- Back-of-hand half of a toy robot's right fist; 100,000 a year.
- Datum: middle of the object held; w outward from the robot's body, y backward, z up the arm. This part covers w > 0.
- The thumb-side half meets it at w = 0 and has bores of 2.54 mm at y = ±7.5, z = 8, for aligning the two.
- The fist takes the grip of a toy blaster, 25 g: 10.8 mm thick, centred on w = 0; 10.14 mm high at y = 0, narrowing backward by 1.2° a side. It goes in from the front and should stay by wedging.
- Forearm: opening centred on w = 3, 10.4 mm in w by 12.2 in y, in a wall at z 15.5 to 17.4; a rib above begins at z = 20. The forearm closes round the wrist from front and back.
- Children tug at the blaster. The surface should show knuckles and fingers.

The visible back of the hand also has to be the closed side of the socket. I mould it in ABS, pulled outward, with walls of about 1.7 mm under the fingers and knuckle plate so that the thick forms don't sink.

Half the socket, 5.5 mm deep, lies between two walls about 1.5 mm thick. They follow the grip's taper and stand 10.1 mm apart at the middle, a little less than the grip, so the blaster wedges. Two cross ribs at y = ±6 form the floor.

Most of the wrist is on this side, since the forearm's opening is offset outward: it reaches w = 8, is 12 mm long in y and is hollowed from the seam. Its flange, 16.6 mm long in y and 1.9 thick, sits between the forearm's wall and rib, so a tug can't draw the hand out. The rectangular neck can't turn in the opening.

Two 2.4 mm pins, 2.5 mm long, align the halves for gluing.

The part in build123d (millimetres):

```python
"""Right fist outer. The brief's w is -x here, and its z = 0 lies at z = -71."""

import functools
import math
from collections import namedtuple
from build123d import *

DRAFT = 1.5
RIB_DRAFT = 0.6
DOWEL_D, DOWEL_H = 2.4, 2.5  # moulded locating pins
WRIST_X, WRIST_Z, GRIP_Z, SOCKET = 3, -55.5, -71, (11, 10)
GRIP_TAPER = 1.2  # degrees a side: the blaster is pushed in until it wedges, 5 sooner or later for 0.2 of scatter
FRONT, BACK, LEFT, RIGHT, UP, DOWN = (Vector(v) for v in ((0, -1, 0), (0, 1, 0), (1, 0, 0), (-1, 0, 0), (0, 0, 1), (0, 0, -1)))
Half = namedtuple("Half", "way skin room openings pegs base", defaults=((), (), 0))  # outer body, its hollow, holes from within, pins past the parting


def tan(degrees):
    return math.tan(math.radians(degrees))


def polar(centre, radius, degrees):
    return centre[0] + radius * math.cos(math.radians(degrees)), centre[1] + radius * math.sin(math.radians(degrees))


def spot(way, u, v, w):
    return Vector(way.X * w, u, v) if way.X else Vector(u, way.Y * w, v) if way.Y else Vector(u, v, way.Z * w)


def oblong(u0, u1, v0, v1):
    return [(u0, v0), (u1, v0), (u1, v1), (u0, v1)]


def stroke(a, b, width):
    way = math.degrees(math.atan2(b[1] - a[1], b[0] - a[0]))
    return [polar(p, width / 2, way + turn) for p, turn in ((a, -90), (b, -90), (b, 90), (a, 90))]


def slope(w, u=0, per_u=0, v=0, per_v=0):
    """A slanted level: w at (u, v)."""
    return lambda a, b: w + (a - u) * per_u + (b - v) * per_v


def inset(outline, by):
    sense = math.copysign(1, sum(a[0] * b[1] - a[1] * b[0] for a, b in zip(outline, outline[1:] + outline[:1])))
    normals = [(sense * (a[1] - b[1]) / math.dist(a, b), sense * (b[0] - a[0]) / math.dist(a, b)) for a, b in zip(outline, outline[1:] + outline[:1])]
    return [tuple(p[k] + by * (m[k] + n[k]) / (1 + m[0] * n[0] + m[1] * n[1]) for k in (0, 1)) for p, m, n in zip(outline, normals[-1:] + normals, normals)]


def blends(lengths, radii):
    """A polygon as straights and rounded corners; each point is (side, share of that side)."""
    count, shares, out = len(lengths), [], []
    for k, length in enumerate(lengths):
        a, b = (min(r / length, 1) for r in (radii[k], radii[(k + 1) % len(radii)]))
        shares.append((a / (a + b),) * 2 if a + b > 0.85 else (a, 1 - b))
    for k, (a, b) in enumerate(shares):
        if radii[k]:
            out.append([((k - 1) % count, shares[k - 1][1]), (k, 0), (k, a)])
        if b > a:
            out.append([(k, a), (k, b)])
    return out


def hull(net, across, along, seam=False):
    """The solid round a cage of rows of points, its corners blended; with seam, the rows are open toward a flat parting."""
    count = len(net[0])
    columns = (0, count - 1) if seam else range(count)
    us = blends([sum((row[(j + 1) % count] - row[j]).length for row in net) / len(net) for j in range(count - seam)], across)
    vs = blends([sum((b[j] - a[j]).length for j in columns) / len(columns) for a, b in zip(net, net[1:])], along)

    @functools.cache
    def at(v, u):
        a, b = (row[u[0]] * (1 - u[1]) + row[(u[0] + 1) % count] * u[1] for row in net[v[0]:v[0] + 2])
        return a * (1 - v[1]) + b * v[1]

    def edge(points):
        return Edge.make_line(*points) if len(points) == 2 else Edge.make_bezier(*points)

    faces = []
    for sv in vs:
        for su in us:
            p = [[at(v, u) for u in su] for v in sv]
            flat = len(su) == len(sv) == 2 and abs((p[0][1] - p[0][0]).cross(p[1][0] - p[0][0]).normalized().dot(p[1][1] - p[0][0])) < 1e-8
            faces.append(Face(Wire.make_polygon(p[0] + p[1][::-1])) if flat else Face.make_bezier_surface(p))
    ends = [[edge([at(v, us[0][0]), at(v, us[-1][-1])])] if seam else [] for v in (vs[0][0], vs[-1][-1])]
    faces += [Face(Wire([edge([at(v, u) for u in su]) for su in us] + end)) for v, end in zip((vs[0][0], vs[-1][-1]), ends)]
    if seam:
        faces.append(Face(Wire([edge([at(v, u) for v in sv]) for u in (us[0][0], us[-1][-1]) for sv in vs] + ends[0] + ends[1])))
    return Solid(Shell(faces))


def stack(way, levels, corner=0, edge=0, wall=0, draft=DRAFT):
    """A body through levels (w, outline, blend) along the pull; a number for an outline sets the last one in by so much. With wall: the room inside."""
    net, blend, drop = [], [], 0
    for k, (w, shape, *r) in enumerate(levels):
        outline = shape if isinstance(shape, list) else inset(outline, shape)
        level = w if callable(w) else slope(w)
        height = sum(level(*p) for p in outline) / len(outline)
        foot = height if k == 0 else foot
        drop = 0 if not wall else wall if k else 1
        points = inset(outline, 0.9 * wall + (height - foot) * tan(draft))
        net.append([spot(way, *p, level(*p) - drop) for p in points])
        blend.append(r[0] if r else 0)
    if edge and not wall:
        net.append([spot(way, *p, level(*p)) for p in inset(points, edge)])
        blend[-1:] = edge * 1.5, 0
    return hull(net, list(corner) if isinstance(corner, (list, tuple)) else [corner] * len(outline), blend)


def slab(way, outline, w0, w1, corner=0, edge=0, draft=DRAFT):
    return stack(way, [(w0, outline), (w1, 0)], corner, edge, draft=draft)


def rib(way, u0, u1, v0, v1, w0=-2, w1=40):
    """A rib that stands on the inside of a shell and ends at w0."""
    return slab(way, oblong(u0, u1, v0, v1), w0, w1, draft=-RIB_DRAFT)


def post(way, at, d, w0, w1, draft=0):
    """A round along the pull, of diameter d at w0; it narrows toward w1 by the draft."""
    plane = Plane(spot(way, *at, w0), z_dir=way * math.copysign(1, w1 - w0))
    return Solid.make_cone(d / 2, d / 2 - abs(w1 - w0) * tan(draft), abs(w1 - w0), plane) if draft else Solid.make_cylinder(d / 2, abs(w1 - w0), plane)


def turned(way, at, profile):
    """A round along the pull from its profile of (radius, w)."""
    face = Face(Wire.make_polygon([spot(way, at[0] + r, at[1], w) for r, w in profile]))
    return Solid.revolve(face, 360, Axis(spot(way, *at, 0), way))


def web(way, at, towards, width, reach=7):
    """Fills the slit between a boss and the wall beside it."""
    return slab(way, stroke(polar(at, 1.4, towards), polar(at, reach, towards), width), -2, 30, draft=-RIB_DRAFT)


def dowel_posts(way, places, bored):
    return [turned(way, p, [(DOWEL_D / 2 + 0.09, -2), (2.3, -2), (2.7, 36), (DOWEL_D / 2 - 0.3, 36)]) if bored else post(way, p, DOWEL_D + 0.6, -2, 36, -RIB_DRAFT) for p in places]


def dowels(way, places):
    return [turned(way, p, [(0, 0.5), (0, -DOWEL_H), (DOWEL_D / 2 - 0.3, -DOWEL_H), (DOWEL_D / 2, 0.3 - DOWEL_H), (DOWEL_D / 2, 0.5)]) for p in places]


def cut(shapes):
    add(shapes, mode=Mode.SUBTRACT)


@functools.cache
def moulded(form, *args):
    """The piece from its outer body, hollow, openings and pins."""
    half = form(*args)
    with BuildPart() as piece:
        add(half.skin)
        cut([*half.room.solids(), *half.openings])
        if half.pegs:
            add(list(half.pegs))
    return piece.part.clean()


FINGERS = [-12.6, -4.2, 4.2, 12.6]
FIST_DOWELS = [(-7.5, GRIP_Z + 8), (7.5, GRIP_Z + 8)]


def tapered(y0, y1, grow):
    """The outline of socket and grip, which narrow toward the back."""
    return [(y, GRIP_Z + s * (SOCKET[1] / 2 + grow - y * tan(GRIP_TAPER))) for y, s in ((y0, -1), (y1, -1), (y1, 1), (y0, 1))]


@functools.cache
def fist_half(way):
    """Of the left fist: the back of the hand (+x), or the thumb's side; the middle of the socket is at x = y = 0, z = GRIP_Z."""
    way = Vector(way)
    wide, high = SOCKET[0] / 2, SOCKET[1] / 2
    palm = [(-17, GRIP_Z - 11), (17, GRIP_Z - 11), (17, GRIP_Z + 6), (11, WRIST_Z - 0.4), (-11, WRIST_Z - 0.4), (-17, GRIP_Z + 8)]
    forms = [([(0, palm), (7, 0), (11.5 if way == LEFT else 9, 2.5)], 3, 1)]
    forms += [([(0, oblong(y - 4.6, y + 4.6, GRIP_Z - 15.3, GRIP_Z - 3)), (7.5, 0, 3), (12.3, [(y - 3.6, GRIP_Z - 11), (y + 3.6, GRIP_Z - 11), (y + 3.6, GRIP_Z - 3.4), (y - 3.6, GRIP_Z - 3.4)])], 3, 1.5) for y in FINGERS]
    if way == LEFT:
        forms.append(([(0, [(-14, GRIP_Z - 3.5), (18.5, GRIP_Z - 3.5), (13, GRIP_Z + 12), (-10, GRIP_Z + 12)]), (slope(14.3, v=GRIP_Z, per_v=-0.15), 0)], 1.5, 0.8))  # knuckle plate
    else:
        forms.append(([(0, [(-19, GRIP_Z - 6.9), (-9.5, GRIP_Z - 6.9), (-4, GRIP_Z + 13.5), (-13, GRIP_Z + 13.5), (-19, GRIP_Z + 6)]), (10, 0, 3), (14.3, 2)], 3, 1))  # thumb
    x = WRIST_X * way.X
    with BuildPart() as skin:
        add([stack(way, levels, corner, edge) for levels, corner, edge in forms])
        add([slab(way, oblong(-6, 6, WRIST_Z - 2, WRIST_Z + 3), 0, 5 + x, draft=0.6), slab(way, oblong(-8.3, 8.3, WRIST_Z + 2.3, WRIST_Z + 4.2), 0, 5 + x, draft=0.6)])  # wrist and its flange
    with BuildPart() as room:  # the hollow, with its ribs and bosses
        add([stack(way, levels, corner, wall=1.7) for levels, corner, _ in forms])
        walls = tapered(-22, 22, 0.7)
        cut([*[slab(way, stroke(*ends, 1.6), -2, 40, draft=-RIB_DRAFT) for ends in (walls[:2], walls[2:])], *[rib(way, y - 1, y + 1, GRIP_Z - high - 0.5, GRIP_Z + high + 0.5) for y in ((-8.7,) if way == RIGHT else (-6, 6))],  # walls of the socket
             *dowel_posts(way, FIST_DOWELS, way == RIGHT), *[web(way, p, 270, 2.4, 2.4) for p in FIST_DOWELS]])
    openings = [slab(way, tapered(-21, 21, 0.05), -1, wide, draft=0.6), slab(way, oblong(-4.2, 4.2, WRIST_Z - 4, WRIST_Z + 5), -1, max(3.4 + x, 0.4))]
    if way == RIGHT:
        openings.append(slab(way, tapered(-8, 21, -0.1), 4, 16, draft=0.6))  # open between thumb and finger tips
    return Half(way, skin.part, room.part, openings, dowels(way, FIST_DOWELS) if way == LEFT else ())


def make_left_fist_outer():
    return moulded(fist_half, LEFT)


left = make_left_fist_outer()

with BuildPart() as right:
    add(left, clean=False)
    mirror(about=Plane.YZ, mode=Mode.REPLACE)

result = right.part
```
